One coil sits on each of a servo motor's twelve teeth, four in series to a phase, 720,000 coils a year. The phase carries 2.6 A continuously and 7.8 A at peak, and the motor must give 1.27 N m at 2.6 A with five pole pairs, a distribution factor of 0.966 and 0.27 mWb through each tooth. The insulated tooth is 4.7 mm wide and 56.2 mm long over its rounded ends. Flanges leave room for wire from 15.45 to 24.35 mm radius. The next coil stands 30° away, with a 0.25 mm film between. Both ends leave at the rear, in slots 0.75 mm deep in the outer flange, at 24.7 mm along the tooth's middle line, 0.85 mm to one side of it and 4.6 mm to the other. There they pass a 1.6 mm board that lies 5.7 mm beyond the 51 mm steel stack.

Torque sets the turns: 1.27 / (1.5 × 5 × 0.966 × 0.27 mWb × 3.68 A) is about 176 a phase, or 44 a coil. I wind 46.

The wire is 0.56 mm copper, at most 0.63 mm over its enamel. Fourteen turns at 0.635 mm pitch fill the 8.9 mm between the flanges. The turns lie in four layers, and the outer ones are shortened toward the bore, where the slot narrows. About 0.6 mm then stays free between neighbouring coils for the film.

The end turns rise 5.1 mm above the stack and pass under the board. The start runs straight up beside the tooth's middle, and the finish steps aside from the last layer; both stand 0.6 mm out of the board for soldering.

At 2.6 A the density is 10.6 A/mm², which is high, so the coil depends on good potting.

The model, in build123d:

```python
"""Coil."""

import math
from build123d import *

STACK = 51
YOKE_X = 24.6
TOOTH_W = 4.2
LINER_T = 0.25
LAP = 2
BRIDGE_R = 0.6
BRIDGE_H = LAP + BRIDGE_R
OUTER_WALL_H = 5.7
COIL_X1 = YOKE_X - LINER_T
COIL_W = TOOTH_W + 2 * LINER_T
WIRE = 0.63
WIRE_PITCH = 0.635
LAYERS = ((13, 0), (1, 13), (12, 2), (6, 13)), ((13, 1), (0, 12), (13, 2), (6, 13))
WIRE_SLOT = 0.7
START_Y = 0.85
START_R = 0.8
FINISH_Z = 3.5
FINISH_JOG = 1.2
BOARD_T = 1.6
LEAD_OUT = 0.6


def polar(r, degrees):
    return r * math.cos(math.radians(degrees)), r * math.sin(math.radians(degrees))


def row_x(row):
    return COIL_X1 - (LAYERS[0][0][0] - row + 0.5) * WIRE_PITCH


def layer_y(layer):
    return COIL_W / 2 + (layer + 0.5) * WIRE_PITCH


COIL_LEADS = [(row_x(LAYERS[0][0][0]) + WIRE_SLOT, y) for y in (START_Y, -layer_y(len(LAYERS[1]) - 1))]  # start, finish


def coil_corners():
    """The wire's way round a tooth, from lead to lead: (corner's y and z, bend radius, x before the bend, x after it).
    The rear end turn carries the wire to the next row. The layers are drawn square on each other; wound, they nest and take less room."""
    build = lambda layer: (layer + 0.5) * WIRE_PITCH
    corner = lambda side, layer, end, over, *x: (Vector(0, side * layer_y(layer), end * (STACK / 2 + BRIDGE_H + build(over))), BRIDGE_R + build(layer), *x)
    downs, ups = ([(row_x(row), layer) for layer, (a, b) in enumerate(flank) for row in (range(a, b + 1) if layer % 2 else range(a, b - 1, -1))] for flank in LAYERS)
    (lead, start), (_, finish), top = *COIL_LEADS, STACK / 2 + OUTER_WALL_H + BOARD_T + LEAD_OUT
    corners, arriving = [(Vector(0, start, top), 0, lead, lead), (Vector(0, start, STACK / 2 + BRIDGE_H + build(0)), START_R, lead, lead)], lead
    for (down, layer), (up, up_layer), (following, next_layer) in zip(downs, ups, downs[1:] + downs[-1:]):
        leaving = (up + following) / 2 if next_layer == up_layer else up
        corners += [corner(1, layer, 1, layer, arriving, down), corner(1, layer, -1, up_layer, down, down), corner(-1, up_layer, -1, up_layer, down, up), corner(-1, up_layer, 1, next_layer, up, leaving)]
        arriving = leaving
    # the finish steps aside into its slot, and runs on through the board
    return [*corners[:-1], (Vector(0, finish, STACK / 2 + FINISH_Z), FINISH_JOG, ups[-1][0], lead), (Vector(0, finish, top), 0, lead, lead)]


corners = coil_corners()
here = corners[0][0] + (corners[0][2], 0, 0)
with BuildPart() as coil:
    with BuildSketch(Plane(here)) as wire:
        Circle(WIRE / 2)
    with BuildLine() as way:
        for (before, *_), (corner, radius, x_before, x_after), (after, *_) in zip(corners, corners[1:], corners[2:]):
            inward, outward = (corner - before).normalized() * radius, (after - corner).normalized() * radius
            start, end = corner - inward + (x_before, 0, 0), corner + outward + (x_after, 0, 0)
            Line(here, start)
            if x_before == x_after:
                TangentArc(start, end, tangent=inward)
            elif inward == outward:
                Bezier(start, start + inward * 0.55, end - outward * 0.55, end)
            else:  # a quarter turn of a helix
                on_helix = [start + inward * sine + outward * (1 - cosine) + ((x_after - x_before) * share, 0, 0) for share in (0.25, 0.5, 0.75) for cosine, sine in [polar(1, 90 * share)]]
                Spline(start, *on_helix, end, tangents=(inward.normalized(), outward.normalized()))
            here = end
        Line(here, corners[-1][0] + (corners[-1][2], 0, 0))
    sweep(wire.sketch, way.wire())

result = coil.part
```
